Some 1.74 million of these sheets a year build the stator cores of a servo motor, each core 203 mm long.

Requirements, from the shaft axis:
- an eight-pole magnet rotor, 65.8 mm across, turns inside at up to 3,800 rpm; keep at least 0.5 mm of running gap;
- twelve coils, each wound on its own tooth in the finished core by a needle 3 mm wide;
- a liner 0.25 mm thick, bent to 0.5 mm inside radius, lies against the walls of each slot;
- an aluminium housing, bored 130 mm, is shrunk over the core. It outgrows the steel by about 0.16 mm at 125 °C and must still grip;
- a 5 mm dowel in the housing, reaching in to 62.5 mm radius at the bottom, sets the core's angle;
- moulded insulators locate on each end by two opposed 2.8 mm pegs at 61.2 mm radius.

Iron loss must be low, since the motor has no fan.

Eight poles at 3,800 rpm make 253 Hz, and eddy losses rise with the square of sheet thickness. I use 0.35 mm M270-35A, 580 sheets to the core. A progressive die is the only sensible tool for this number; the strip carries a varnish that later bonds the stack.

The outside is 130.25 mm. Of the 0.25 mm fit, 0.09 mm is left at 125 °C. The 67 mm bore leaves a gap of 0.6 mm.

The teeth are 10.5 mm wide with parallel sides, so the flux density stays even along them. The fluxes of neighbouring teeth peak a third of a cycle apart, so the yoke between them carries up to 1/√3, or 58%, of a tooth's flux. To match the teeth it would need 6.1 mm; it has 5.4 mm behind the middle of each slot, and runs 12% denser. At the magnets' 2.8 mWb a tooth that makes about 1.5 T in the yoke against 1.3 T in the teeth, which M270-35A still carries short of saturation. The slot mouths are 3.6 mm, just enough for the needle.

The dowel notch, 5.2 mm wide, and the two 3.1 mm peg holes all lie behind teeth, where the iron is deepest.

The model, in CadQuery:

```python
"""Lamination."""

import math
import cadquery as cq

STATOR_D = 130
STATOR_PIN = (5, 8)
PIN_PLAY = 0.2
SLOTS = 12
LAMINATION_T = 0.35
STATOR_BORE = 67
STATOR_SHRINK = 0.25  # the housing goes on at 150 C; 0.09 of the fit is left at 125 C, and its wall bears 135 MPa at -30 C
NOTCH_W, NOTCH_FLOOR = STATOR_PIN[0] + PIN_PLAY, 62.3
TOOTH_HALF, TOOTH_ROOT, SLOT_BOTTOM = 5.25, 36.2, 57.7
SLOT_MOUTH, SHOE_TIP = 3.6, 34.7
PEG_CIRCLE = 122.4
PEG_HOLE = 3.1
LINER_T = 0.25
LINER_BEND = 0.5


def polar(radius, degrees):
    return radius * math.cos(math.radians(degrees)), radius * math.sin(math.radians(degrees))


HALF_SLOT = 180 / SLOTS
PEG_SPOTS = [(PEG_CIRCLE / 2, 0), (-PEG_CIRCLE / 2, 0)]
NOTCH = [(side * NOTCH_W / 2, -depth) for side, depth in ((1, NOTCH_FLOOR), (-1, NOTCH_FLOOR), (-1, STATOR_D / 2 + 0.6), (1, STATOR_D / 2 + 0.6))]


def beside_tooth(u, v):
    """A point u along a tooth and v beside it, in the frame whose x runs up the middle of the next slot."""
    c, s = polar(1, HALF_SLOT)
    return u * c + v * s, v * c - u * s


def slot_corners():
    side = [(STATOR_BORE / 2 - 1, -SLOT_MOUTH / 2), (SHOE_TIP, -SLOT_MOUTH / 2),
            beside_tooth(TOOTH_ROOT, TOOTH_HALF), beside_tooth(SLOT_BOTTOM, TOOTH_HALF)]
    return side + [(SLOT_BOTTOM / polar(1, HALF_SLOT)[0], 0)] + [(x, -y) for x, y in side[::-1]]


slot = (
    cq.Workplane("XY")
    .polyline(slot_corners())
    .close()
    .extrude(LAMINATION_T)
    .edges("|Z")
    .filter(lambda e: e.Center().x > TOOTH_ROOT)  # the mouth and the shoe tips stay sharp
    .fillet(LINER_BEND + LINER_T)
)
notch = cq.Workplane("XY").polyline(NOTCH).close().extrude(LAMINATION_T).edges("|Z").fillet(0.3)

lamination = (
    cq.Workplane("XY")
    .circle((STATOR_D + STATOR_SHRINK) / 2)
    .circle(STATOR_BORE / 2)
    .pushPoints(PEG_SPOTS)  # for the stacking pins and the insulators' pegs
    .circle(PEG_HOLE / 2)
    .extrude(LAMINATION_T)
)
for k in range(SLOTS):
    lamination = lamination.cut(slot.rotate((0, 0, 0), (0, 0, 1), HALF_SLOT * (2 * k + 1)))
lamination = lamination.cut(notch)  # behind a tooth; it runs along the housing's dowel as the stack goes in

result = lamination
```
